Design the rear cover that keeps water and knocks off a servo motor's encoder; 50,000 a year. From the joint face backwards, the encoder and its wire loop reach 29.5 mm. The motor's rear plate offers a 71.96 mm spigot, 3.5 high with an O-ring, M3 threads 6 deep at (34, -20) from the axis (x to the right and y up, as seen from behind the motor) and its quarter-turn copies, and a 2 mm dowel standing 3 out at (23, 37). Four screw heads, 7 across and 4 high, stand on that plate at (35.5, 22) and its copies. On top, 38.6 above the axis, a sealed lead box covers 14 to 33, with M2.5 screws 8.8 either side at 24 and a 13 x 6.6 grommet, long side along the axis, at 23.5. Bolts with 8.5 mm heads pass the four corners on a 90 mm circle, and the room ends 51 mm behind the joint.

The cover is a deep cup with wells and bosses, which suits a die casting in A380. It is 34 mm long with a 2.5 mm end wall, so 31.5 mm inside takes the encoder and its loop. Outside it is a cross 79 mm wide, its corners relieved for the passing bolts.

Screws through the full length would have to be about 40 mm. Wells 6.2 mm wide let the heads down to 11 mm from the joint, so M3 x 16 screws reach 5 mm into the plate. Four matching wells in the other corners only take out metal. Pockets 4.3 deep clear the 4 mm screw heads below.

The rim is bored to 72 mm with a 20° ramp for the O-ring. The top slopes by its 1° draft, so it is milled flat at 38.6 for the box's gasket. The box's screw holes are blind, 5.2 mm deep in bosses, and let no water through.

The part in FreeCAD (millimetres):

```python
"""Encoder cover, drawn from the joint face (z = 0) backwards, y up.

Z_... sizes and the lead box's front are counted from the mounting face at the motor's front, 94 before the joint.
"""

import math
import FreeCAD as App
import Part
from FreeCAD import Vector

BODY = 80
RELIEF_R = 6
EDGE_R = 2.5
FLANGE_T = 8
NECK = 2
HOUSING_L, REAR_T, COVER_L = 78, 6, 34
Z_HOUSING = FLANGE_T + NECK
Z_REAR = Z_HOUSING + HOUSING_L
Z_COVER = Z_REAR + REAR_T
STOCK = 0.5
DRAFT = 1.5
CORE_DRAFT = 3
TIE_AT = (35.5, 22)
RAMP_L, RAMP_ANGLE = 1, 20  # lead-in for the O-rings, ISO 3601-2
DOWEL_AT = (23, 37)
DOWEL_HOLE = 2.1
DOWEL_DEPTH = 3.5
COVER, COVER_ARM, COVER_DRAFT, COVER_EDGE_R = 79, 51.5, 1, 1.2
HEAD_RELIEF_W, HEAD_RELIEF_DEPTH = 8.2, 4.3
COVER_SEAT, COVER_SEAT_L, COVER_WALL = 72, 4, 2.5
COVER_SCREW_AT = (34, -20)
COVER_HOLE = 3.4
COVER_GRIP = 11
WELL_D, COLUMN_D = 6.2, 10
COVER_PAD_Y = 38.6
LEAD_SLOT, Z_LEAD_SLOT = (13, 6.6), 117.5  # passes the feedback lead's board plugs
PAD_BOSS_Y, PAD_BOSS_D, PAD_THREAD_L, PAD_DRILL_L = 34, 6, 4.5, 5.2
ENCODER_BOX = dict(front=108, screw_x=8.8, screw_ys=(10,))


def tan(angle):
    return math.tan(math.radians(angle))


def pinwheel(at):
    """A point and its three copies, a quarter turn apart."""
    x, y = at
    return [(x, y), (-y, x), (-x, -y), (y, -x)]


def rounded(corners):
    """A closed wire round the corners: (point, corner radius)."""
    starts, ends, arcs = [], [], []
    for i, (p, r) in enumerate(corners):
        if not r:
            starts.append(p)
            ends.append(p)
            arcs.append(None)
            continue
        back = (corners[i - 1][0] - p).normalize()
        ahead = (corners[(i + 1) % len(corners)][0] - p).normalize()
        half = back.getAngle(ahead) / 2
        start = p + back * (r / math.tan(half))
        end = p + ahead * (r / math.tan(half))
        middle = p + (back + ahead).normalize() * (r / math.sin(half) - r)
        starts.append(start)
        ends.append(end)
        arcs.append(Part.Arc(start, middle, end).toShape())
    edges = []
    for i, arc in enumerate(arcs):
        if arc:
            edges.append(arc)
        edges.append(Part.LineSegment(ends[i], starts[(i + 1) % len(starts)]).toShape())
    return Part.Wire(edges)


def half_section(points):
    """The face that a piece is revolved from: (radius, z), or (radius, z, corner radius)."""
    return Part.Face(rounded([(Vector(p[0], 0, p[1]), p[2] if len(p) == 3 else 0) for p in points]))


def revolved(points):
    return half_section(points).revolve(Vector(0, 0, 0), Vector(0, 0, 1), 360)


def cross(across, arm, z, inset=0):
    """The outline of the body: a square whose corners are relieved for the mounting bolts."""
    a, b = across / 2 - inset, arm / 2 - inset
    corners = []
    for p, q, inner in zip(pinwheel((a, -b)), pinwheel((a, b)), pinwheel((b, b))):
        corners += [
            (Vector(*p, z), EDGE_R - inset),
            (Vector(*q, z), EDGE_R - inset),
            (Vector(*inner, z), RELIEF_R + inset),
        ]
    return rounded(corners)


RAMP = RAMP_L * tan(RAMP_ANGLE)


def box_screws(box):
    """Where the screws of an outlet box stand: (x, distance behind the mounting face)."""
    return [(side * box["screw_x"], box["front"] + y) for y in box["screw_ys"] for side in (-1, 1)]


WELLS = pinwheel(COVER_SCREW_AT) + pinwheel((COVER_SCREW_AT[0], -COVER_SCREW_AT[1]))


def cover_skin():
    """The solid outside of the cover. Four wells take the screws, and four core out the other corners."""
    inset = (COVER_L + STOCK) * tan(COVER_DRAFT)
    skin = Part.makeLoft([cross(COVER, COVER_ARM, -STOCK), cross(COVER, COVER_ARM, COVER_L, inset)], True, True)
    skin = skin.makeFillet(COVER_EDGE_R, [e for e in skin.Edges if e.CenterOfMass.z > COVER_L - 0.01])
    depth = COVER_L - COVER_GRIP
    wells = [Part.makeCone(WELL_D / 2, WELL_D / 2 + depth * tan(COVER_DRAFT), depth, Vector(x, y, COVER_GRIP))
             for x, y in WELLS]
    return skin.cut(wells)


def cover_room():
    """The inside of the cover, less the columns that keep a wall round the wells and under the box's screws."""
    mouth, ceiling = COVER_SEAT / 2 - STOCK, COVER_L - COVER_WALL
    room = revolved([(0, -STOCK), (mouth, -STOCK), (mouth - ceiling * tan(DRAFT), ceiling, 1.5), (0, ceiling)])
    columns = [Part.makeCone(COLUMN_D / 2, COLUMN_D / 2 + COVER_L * tan(DRAFT), COVER_L,
                             Vector(x, y, COVER_GRIP - COVER_WALL))
               for x, y in WELLS]
    columns += [Part.makeCone(PAD_BOSS_D / 2, PAD_BOSS_D / 2 + COVER_L * tan(DRAFT), COVER_L,
                              Vector(x, PAD_BOSS_Y, z - Z_COVER - PAD_BOSS_D / 2))
                for x, z in box_screws(ENCODER_BOX)]
    return room.cut(columns)


def head_relief(z, inset=0):
    """The outline of a relief, a rounded square that reaches out past the corner."""
    x, y = TIE_AT[0] + HEAD_RELIEF_W / 2, TIE_AT[1] + HEAD_RELIEF_W / 2
    half = HEAD_RELIEF_W - inset
    return rounded([(Vector(x + dx, y + dy, z), HEAD_RELIEF_W / 2 - inset) for dx, dy in pinwheel((half, half))])


def cover_casting():
    """As it leaves the die; the die parts at the rim."""
    casting = cover_skin().cut(cover_room())
    # Reliefs over the heads of the rear shield's screws
    inset = (HEAD_RELIEF_DEPTH + STOCK) * tan(CORE_DRAFT)
    relief = Part.makeLoft([head_relief(-STOCK), head_relief(HEAD_RELIEF_DEPTH, inset)], True, True)
    return casting.cut([relief.rotated(Vector(0, 0, 0), Vector(0, 0, 1), angle) for angle in (0, 90, 180, 270)])


COVER_PAD_Z = ENCODER_BOX["front"] - Z_COVER - 0.5

cover = cover_casting()
cover = cover.cut(revolved([(0, -1), (BODY, -1), (BODY, 0), (COVER_SEAT / 2 + RAMP, 0), (COVER_SEAT / 2, RAMP_L),
                            (COVER_SEAT / 2, COVER_SEAT_L), (0, COVER_SEAT_L)]))
for x, y in pinwheel(COVER_SCREW_AT):
    cover = cover.cut(Part.makeCylinder(COVER_HOLE / 2, COVER_L + 1, Vector(x, y, -1)))
cover = cover.cut(Part.makeCylinder(DOWEL_HOLE / 2, DOWEL_DEPTH + 1, Vector(*DOWEL_AT, -1)))

# On top: a flat for the encoder box, its blind tapped holes and the slot for the lead
cover = cover.cut(Part.makeBox(COVER, 2, COVER_L, Vector(-COVER / 2, COVER_PAD_Y, COVER_PAD_Z)))
inward = Vector(0, -1, 0)
for x, z in box_screws(ENCODER_BOX):
    at = Vector(x, COVER_PAD_Y + 1, z - Z_COVER)
    cover = cover.cut(Part.makeCylinder(2.5 / 2, PAD_THREAD_L + 1, at, inward))
    cover = cover.cut(Part.makeCylinder(2.05 / 2, PAD_DRILL_L + 1, at, inward))

slot_r = LEAD_SLOT[1] / 2
slot_z = Z_LEAD_SLOT - Z_COVER
low, high = slot_z - LEAD_SLOT[0] / 2, slot_z + LEAD_SLOT[0] / 2
a = Vector(slot_r, COVER_PAD_Y, low + slot_r)
b = Vector(slot_r, COVER_PAD_Y, high - slot_r)
c = Vector(-slot_r, COVER_PAD_Y, high - slot_r)
d = Vector(-slot_r, COVER_PAD_Y, low + slot_r)
slot = Part.Wire([
    Part.LineSegment(a, b).toShape(),
    Part.Arc(b, Vector(0, COVER_PAD_Y, high), c).toShape(),
    Part.LineSegment(c, d).toShape(),
    Part.Arc(d, Vector(0, COVER_PAD_Y, low), a).toShape(),
])
cover = cover.cut(Part.Face(slot).extrude(inward * 8))

result = cover.removeSplitter()
Part.show(result)
```
